- Role: the journal on which one side of a pool robot's carrying handle swings. It also ends the swing and helps to hold the handle where it is left.
- Datum: the outer face of the shell's collar, outward positive.
- Collar: a recess 21.2 mm across and 3.3 mm deep, round an 8.8 mm boss with a 3.3 mm pilot. Ribs 2.4 mm wide cross it at 0°, 55° and 125°; the one at 0° points to the middle of the handle's swing.
- Handle hub: bores of 26.3 mm at its inner wall and at a rib that ends at 16 mm. Inside it is 36 mm across. Two stop ribs, 4.9 mm wide and opposite each other, reach in to a radius of 15.1 mm beyond 18 mm. They stand square to the line from pivot to grip.
- Friction: an O-ring 26 x 2.5 mm lies on the hub's rib.
- A cap with two barbed fingers, 6 mm wide, snaps in from outside; its barbs catch at about 11.4 mm.
- Swing: 113°. Load: 200 N across the axis.
- Wet, sandy, never greased. 40,000 a year.

A wet, ungreased joint with 200 N on it suits acetal, and moulding puts bearing, stops and keying into one piece.

- The journal is 26 mm across, hollow, with walls of 2 to 2.5 mm. A 4.2 mm screw through its 2.8 mm floor holds it. If the outer rib took the whole load, 15 mm out, the pin would tip about its foot's edge, and the screw would see about 200 x 15/12.5 = 240 N.
- Six dogs, 3 mm deep, fit between the collar's ribs and take torque off the screw. The uneven angles let the pin in only at half-turn positions, and both are right.
- A 29.6 mm flange at 18 mm leaves 2 mm for the 2.5 mm O-ring. The 20% squeeze gives the friction. The flange still passes the stop ribs.
- Two lugs, opposite each other, reach out to a radius of 17.7 mm. Each fills 67° less half a rib's width at both ends: 180 - 67 = 113° of swing.
- Two windows, 7 x 3 mm, take the cap's barbs.

The model, in CadQuery:

```python
"""Pivot pin."""

from math import cos, radians, sin, tan
import cadquery as cq

CLEAR = 4.5
HANDLE_FOLDED = 113
HUB_IN = 165
JOURNAL_D = 26
PIVOT_SEAT_X = 181
PIVOT_END_X = 189
FRICTION_GAP = 2
COLLAR_KEYS, COLLAR_KEY, DOG_H, STOP_RIB, GATE_FLAT = (0, 55, 125), 2.4, 3, 4.8, 17.2
CAP_WINDOW_X, CAP_WINDOW = 175, (7, 3)
BOTH = (1, -1)


def lean(length, draft):
    return length * tan(radians(draft))


def polar(r, angle):
    return r * cos(radians(angle)), r * sin(radians(angle))


def turn(body, angle):
    return body.rotate((0, 0, 0), (0, 0, 1), angle)


def post(at, d, length, draft):
    """The pin that cores a hole: d across at its root, narrowing upwards."""
    return cq.Solid.makeCone(d / 2, d / 2 - lean(length, draft), length, cq.Vector(*at))


def pad(plane, at, size, length, draft):
    """A drafted pocket, size wide at its root and widening along the plane's normal."""
    more = 2 * lean(length, draft)
    return (
        cq.Workplane(plane, origin=at)
        .rect(*size)
        .workplane(offset=length)
        .rect(size[0] + more, size[1] + more)
        .loft(ruled=True)
    )


def cap_sector(r0, r1, span, z0, z1):
    """A sector of a ring about z, span degrees wide, with its middle on +x."""
    ring = (
        cq.Workplane("XZ")
        .polyline([(r0, z0), (r1, z0), (r1, z1), (r0, z1)])
        .close()
        .revolve(span, (0, 0, 0), (0, 1, 0))
    )
    return turn(ring, -span / 2)


r, flange, end = JOURNAL_D / 2, PIVOT_SEAT_X + FRICTION_GAP - HUB_IN, PIVOT_END_X - HUB_IN
half = 90 - HANDLE_FOLDED / 2
lug = cap_sector(r - 1, r + 4.7, 2 * half, flange, end).cut(cap_sector(r, r + 3.2, 26, flange + 2.4, end))
rib = cq.Workplane("XY").box(30, STOP_RIB, 30, centered=(False, True, False))
for s in BOTH:
    lug = lug.cut(turn(rib, s * half))

pin = (
    cq.Workplane("XZ")
    .polyline([
        (CLEAR / 2, 0), (4.7, 0), (4.8, -DOG_H), (10.05, -DOG_H), (10.35, 0.4 - DOG_H), (10.4, 0),
        (r - 0.5, 0), (r - 0.2, 0.5), (r, flange), (r + 1.8, flange), (r + 1.8, flange + 2.4),
        (r, flange + 2.4), (r - 0.05, end), (11.2, end), (10.8, end - 0.6), (10.45, 2.8), (CLEAR / 2, 2.8),
    ])
    .close()
    .revolve(360, (0, 0, 0), (0, 1, 0))
)

# Six dogs take the handle's torque into the shell's collar
key = pad("YX", (0, 0, 0), (COLLAR_KEY + 0.3, JOURNAL_D), DOG_H + 1, 1)
for angle in COLLAR_KEYS:
    pin = pin.cut(turn(key, angle))
middles = [(a + b) / 2 for a, b in zip(COLLAR_KEYS, (*COLLAR_KEYS[1:], 180))]
for angle in middles:
    for s in BOTH:
        pin = pin.cut(post((*polar(s * 7.8, angle), -DOG_H), 2.4, DOG_H + 0.5, 1))

# Windows for the cap's barbs
window = pad("XZ", (0, -9, CAP_WINDOW_X - HUB_IN), CAP_WINDOW, 6, 2)
pin = pin.cut(window).cut(turn(window, 180))

# Lugs that meet the hub's ribs at both ends of the swing; a flat keeps the gate's stub clear of the hub
lug = lug.cut(
    cq.Workplane("XY", origin=(GATE_FLAT, 0, 0)).box(30 - GATE_FLAT, 12, 30, centered=(False, True, False))
)
pin = pin.union(lug).union(turn(lug, 180))

result = pin
```
